One contact grips one blade of a C14 plug and carries 10 A to a copper strip. Put z = 0 at the rear face of the outlet's moulding, with z toward the plug, and the blade's centre at x = y = 0.

The blade is 2 mm thick in y and 4 mm wide in x. A plug has three, and must draw out at 10 to 50 N in all, at a friction of 0.17 to 0.45.

The contact loads from the rear into a cell spanning x = -2.9 to 4.7 and y = ±2.8, up to z = 19.8. At the cell's +x end a stop faces rearward at z = 8.1, reaching 1.4 mm in. The strip is 1.2 mm thick with its upper face at z = -1.8. Its slot is 4.8 x 1.5, centred at x = 0.2. No pull may rest on the solder. Live metal stays 5 mm below the outlet's face, which is at z = 21.6. We use 216,000 a year.

At 216,000 a year this is a progressive-die part: 0.6 mm phosphor bronze, which springs and conducts, tinned for soldering.

Two leaves 4.8 mm wide face each other and close to a throat of 1.46 mm, so a 2 mm blade spreads each by 0.27 mm. I estimate 13 N a leaf, to be tested. Three contacts then give 6 x 13 x 0.17 to 0.45 = 13 to 35 N a plug. The lips flare to 2.4 mm to lead the blade in, and end 5.5 mm under the face.

A U-shaped base from z = 3.3 to 8 joins the leaves at the +x end. When the plug is pulled, the web of this U meets the cell's stop after 0.1 mm, so the solder carries nothing.

Below, both leaves narrow to 4.4 mm tails that pass the slot together, 1.3 mm thick. Sloping shoulders rest on the strip, and the tails are staked apart under it. Their 5.3 mm² carries 10 A at 1.9 A/mm².

The model, in OpenSCAD:

```openscad
// C13 contact.

$fn = 96;

BODY_H = 21.6;
LEAF_T = 0.6;
LEAF_R = 2.4;
WEB_R = 1.2;
LEAF_Y = 2.3;
BASE_Z = [3.3, 8];
BASE_OVER = 0.3;
C13_LEAF = [4.8, 0.95];  // width, throat
ROOT_Z = 8.6;
THROAT_Z = 13.5;
LIP = [1.5, 16];  // the lips lie 5.5 under the face
TAIL_W = 4.4;
TAIL_Y = 0.35;
SHOULDER_Z = 2.5;
KNEE_Z = -3.6;
TAIL_L = 2;
SPLAY = 45;
BUS_GAP = 1.8;

function unit(v) = v / norm(v);
function left(direction) = [-direction.y, direction.x];

// The left face of a sheet where its middle bends at b, on the way from a to c.
function bend(a, b, c, t, r) =
    let (
        radius = r + t / 2,
        u = unit(b - a),
        v = unit(c - b),
        angle = atan2(cross(u, v), u * v),
        turn = sign(angle),
        setback = radius * tan(abs(angle) / 2),
        center = b - u * setback + left(u) * turn * radius,
        steps = ceil($fn * abs(angle) / 360)
    )
    [for (i = [0:steps])
        let (s = angle * i / steps)
        center - (turn * radius - t / 2) * (left(u) * cos(s) - u * sin(s))];

// The left face of a sheet, from end to end.
function side(path, t, r) =
    let (n = len(path) - 1)
    [
        path[0] + left(unit(path[1] - path[0])) * t / 2,
        for (i = [1:n - 1]) each bend(path[i - 1], path[i], path[i + 1], t, r),
        path[n] + left(unit(path[n] - path[n - 1])) * t / 2
    ];

// The section of a sheet whose middle follows the points.
module folded(points, t, r) {
    back = [for (i = [len(points) - 1:-1:0]) points[i]];

    // up one side of the sheet, across its end, and back down the other
    polygon(concat(side(points, t, r), side(back, t, r)));
}

// The middle of one side of a contact: tail, shoulder, base, throat and lip.
function leaf_section(throat) = [
    [TAIL_Y + TAIL_L * sin(SPLAY), KNEE_Z - TAIL_L * cos(SPLAY)],
    [TAIL_Y, KNEE_Z],
    [TAIL_Y, -BUS_GAP],
    [LEAF_Y, SHOULDER_Z],
    [LEAF_Y, ROOT_Z],
    [throat, THROAT_Z],
    LIP
];

function base_section(width) =
    let (
        end = -width / 2 - BASE_OVER,
        web = width / 2 + BASE_OVER + WEB_R + LEAF_T / 2
    )
    [[end, -LEAF_Y], [web, -LEAF_Y], [web, LEAF_Y], [end, LEAF_Y]];

module beside_tail(width) {
    translate([-width / 2 - TAIL_W, -2 * LEAF_Y, BASE_Z[0]])
        mirror([0, 0, 1])
            cube([width, 4 * LEAF_Y, BODY_H]);
}

module leaf(width, throat) {
    difference() {
        rotate([90, 0, 90])
            linear_extrude(width, center = true)
                folded(leaf_section(throat), LEAF_T, LEAF_R);
        beside_tail(width);
    }
}

// Two leaves on a U. Their shoulders sit on the strip; their tails pass its slot, and are staked apart and soldered.
module contact(width, throat) {
    union() {
        leaf(width, throat);
        mirror([0, 1, 0]) leaf(width, throat);
        translate([0, 0, BASE_Z[0]])
            linear_extrude(BASE_Z[1] - BASE_Z[0])
                folded(base_section(width), LEAF_T, WEB_R);
    }
}

contact(C13_LEAF[0], C13_LEAF[1]);
```
